When a plug-in meter is pushed home, something must stop its rim before the contacts bottom out. Two of these, left and right, do that: 40,000 a year.

Datum: the meter's axis on the face of an earthed steel bridge, heights forward. The rim is 176 across, and its back must rest at height 96. An M5 screw with an 11 washer is available on the bridge, 57 from the axis. Round it, the surrounding insulating block has a notch 12.7 wide that starts 50.3 from the axis and is open outward.

Live contacts reach 45.4 from the axis. Two live cable lugs flank the left seat: they come within 35 of its centre line on either side and stand 56 high, their screws up to about 73 over the thickest cable. To all of these, 12.7 of air must remain. On the right, an earthed neutral lug starts 70 from the axis and stands 27 high. Cables are worked on all around, so the part should block little room. The installer may push with 445 N, ideally shared equally. It sits in damp air.

A bent wire reaches 96 forward while leaving the space round it open for hands and cables. It is 3.5 hard-drawn spring steel, CNC-bent in one piece and coated with zinc flake, which doesn't embrittle hard wire.

The two ends lie flat on the bridge, 8.8 apart between centres, with the screw between them and its washer over both. They fit the notch with 0.2 a side, so the seat can't swivel.

From there the legs rise 67.5 from the axis, 20 clear of the live contacts, and spread to about 43 either way. They spread only above height 42, which leaves about 14 to the live lugs and their screws. The right leg passes the neutral lug by just 0.75, but both are earthed, so a touch does no harm. The front follows an 82 radius, which puts it under the rim, 6 inside its edge. All the other bends share one radius, 5.5, and so one tool.

Two seats share 445 N at about 220 each. The trade-off is a lopsided push: one seat alone is estimated to yield from about 270 N. That needs a test.

CAD program (build123d, mm):

```python
"""Meter seat."""

from math import cos, radians, tan
from build123d import *

BLOCK_X = 99
SEAT_WIRE, SEAT_X, SEAT_R, SEAT_ARC, SEAT_SIDE, SEAT_BEND = 3.5, 4.5, 82, 18, 71, 5.5
SEAT_KNEE = 42
SEAT_FORK = 4.4
SEAT_HEEL = 67.5
SEAT_TOE = 50.5
SEAT_APEX = SEAT_R / cos(radians(SEAT_ARC))
SEAT_HALF = [(SEAT_TOE, SEAT_FORK, SEAT_WIRE / 2), (SEAT_HEEL, SEAT_FORK, SEAT_WIRE / 2), (SEAT_HEEL, SEAT_FORK, SEAT_KNEE),
             (SEAT_SIDE, (SEAT_APEX - SEAT_SIDE) / tan(radians(SEAT_ARC)), BLOCK_X - SEAT_X)]
SEAT_PATH = [*SEAT_HALF, (SEAT_APEX, 0, BLOCK_X - SEAT_X), *[(x, -y, z) for x, y, z in reversed(SEAT_HALF)]]
SEAT_RADII = [SEAT_BEND] * 3 + [SEAT_R] + [SEAT_BEND] * 3

with BuildPart() as seat:
    with BuildLine():
        FilletPolyline(*SEAT_PATH, radius=SEAT_RADII)
    with BuildSketch(Plane(SEAT_PATH[0], z_dir=(1, 0, 0))):
        Circle(SEAT_WIRE / 2)
    sweep()

result = seat.part
```
